The nose of a quadcopter's deck is slotted for the camera's side plates, which weakens it just where stones and rough landings strike. A part is wanted beneath it, to back it up and take the scrapes.

- It lies flat against the deck's underside. Datum: aircraft centre, x left, y rearward, in mm.
- Two M3 screws pass up through it and the 3 mm deck into spacers at (±15.7, −85.5).
- Nothing may stand out below to catch on grass.
- The camera plates' front tabs come down flush with the deck's underside, at x ±9.7 to ±12.2, y −97.2 to −90.3. They should rest on this part.
- The slots behind, which start at y = −74.2, stay open.
- Keep it light. 1,000 a year.

Smooth underneath means countersunk screws, and those set the thickness. A 90° sink from 6.8 mm down to the 3.2 mm hole is 1.8 mm deep. In 2.5 mm laminate that leaves 0.7 mm of straight hole.

The plate is phenolic laminate, drilled, countersunk and routed. It is about 41 mm wide, which leaves at least 1 mm of laminate round each sink, and it reaches forward under the front tabs so that they bottom on it. Its rear edge stops short of the rear slots.

Two four-cornered windows take out weight between the screws and the centreline. They end at x = 8.3 mm, inboard of the tabs, and leave a 2.2 mm rib between them. The plate is a wearing part, and two screws change it.

The part in CadQuery (millimetres):

```python
"""Chin plate, drawn upside down: z = 0 lies against the deck, and the countersunk face at z = SIDE_T points to the ground."""

import math
import cadquery as cq

SIDE_T = 2.5
M3_CLEAR = 3.2
M3_SINK = 6.8
NOSE_POST = (15.7, -85.5)
CHIN_PLATE = [(0, -99.9, 5), (6.2, -98.3, 1.8), (8.4, -101.7, 2.5), (17.6, -97, 13), (21.2, -84, 7), (14.5, -77.8, 4), (0, -84.2, 3)]
CHIN_WINDOW = [(1.1, -94.9, 1.2), (5.6, -93.6, 1.5), (9, -85.1, 1.2), (1.1, -86.2, 1.2)]


def outline(corners):
    """A closed wire through corners (x, y, radius)."""
    points, runs = [cq.Vector(x, y) for x, y, _ in corners], []
    for k, p in enumerate(points):
        radius = corners[k][2]
        a, b = (points[k - 1] - p).normalized(), (points[(k + 1) % len(points)] - p).normalized()
        half = a.getAngle(b) / 2
        leg = radius / math.tan(half)
        runs.append((p + a * leg, p + (a + b).normalized() * (radius / math.sin(half) - radius), p + b * leg))
    start = runs[-1][-1]
    wire = cq.Workplane("XY").moveTo(start.x, start.y)
    for first, middle, last in runs:
        wire = wire.lineTo(first.x, first.y).threePointArc((middle.x, middle.y), (last.x, last.y))
    return wire.close()


def both_sides(half):
    """The corners of a +x half, and those of its mirror image."""
    return half + [(-x, *rest) for x, *rest in reversed(half) if x]


def pair(x, y):
    return [(x, y), (-x, y)]


half = CHIN_PLATE
post = NOSE_POST
windows = [CHIN_WINDOW, [(-x, y, r) for x, y, r in CHIN_WINDOW]]

plate = outline(both_sides(half)).extrude(SIDE_T)
for window in windows:
    plate = plate.cut(outline(window).extrude(SIDE_T))
plate = (
    plate.faces(">Z")
    .workplane(origin=(0, 0, SIDE_T))
    .pushPoints(pair(*post))
    .cskHole(M3_CLEAR, M3_SINK, 90)
)

result = plate
```
